Design the piece that locks the outer ring of a motor's front bearing in its aluminium bracket. The bearing measures 20 x 47 x 14, and its rear face is the datum. Inside 38.4 mm diameter lie its seal and inner ring, which must stay untouched. The bracket's face lies 0.2 mm below the datum, though a bearing can be up to 0.12 mm narrow. That face has four M3 threads on a 55 mm circle, and is the floor of a round recess of 64.3 mm, 1 mm deep.

The shaft can push the bearing out with 150 N, and the ring may not turn when the warm bracket loosens round it at 110 °C. Resin round the winding starts only 2.5 mm behind the datum, so nothing may stand higher than that, screw heads included. Plan for 30,000 a year.

A flat ring does the whole job, so it is blanked from 2 mm DC01 sheet, countersunk and zinc plated. That leaves 0.5 mm to the resin.

The bore is 41 mm. It laps the bearing's outer ring by 3 mm all round and stays 1.3 mm clear of the seal. As the bearing stands proud of the bracket, even a narrow one by 0.08 mm, tightening the screws always loads the bearing first. That clamp is what keeps the ring from turning when the seat goes slack; how much it holds hot is to be tested.

The outside of 64 mm centres in the recess with 0.15 mm a side. Four holes of 3.4 mm are countersunk to 6.72 mm, so that the M3 heads end flush. The countersink takes 1.66 mm of the thickness, which is why the sheet isn't thinner. The 150 N push comes to 38 N a screw.

The part in build123d (millimetres):

```python
"""Bearing retainer."""

import math
from build123d import *

RETAINER_D, RETAINER_BORE_D, RETAINER_T, RETAINER_PCD = 64, 41, 2, 55
COUNTERSINK_D = 6.72
M3_CLEAR_D = 3.4


def polar(radius, angle):
    return radius * math.cos(math.radians(angle)), radius * math.sin(math.radians(angle))


def turned(point, angle):
    """A point (x, y, ...) turned about the axis."""
    (x, y, *rest), (c, s) = point, polar(1, angle)
    return (round(x * c - y * s, 6), round(x * s + y * c, 6), *rest)


def four(*points):
    return [turned(p, angle) for angle in (0, 90, 180, 270) for p in points]


def ring(d, bore_d, height):
    with BuildPart() as part:
        with BuildSketch():
            Circle(d / 2)
            Circle(bore_d / 2, mode=Mode.SUBTRACT)
        extrude(amount=height)
    return part.part


RETAINER_SCREWS = four((RETAINER_PCD / 2, 0))

with BuildPart() as part:
    add(ring(RETAINER_D, RETAINER_BORE_D, RETAINER_T))
    with Locations(*[(*p, RETAINER_T) for p in RETAINER_SCREWS]):
        CounterSinkHole(M3_CLEAR_D / 2, COUNTERSINK_D / 2, counter_sink_angle=90)

result = part.part
```
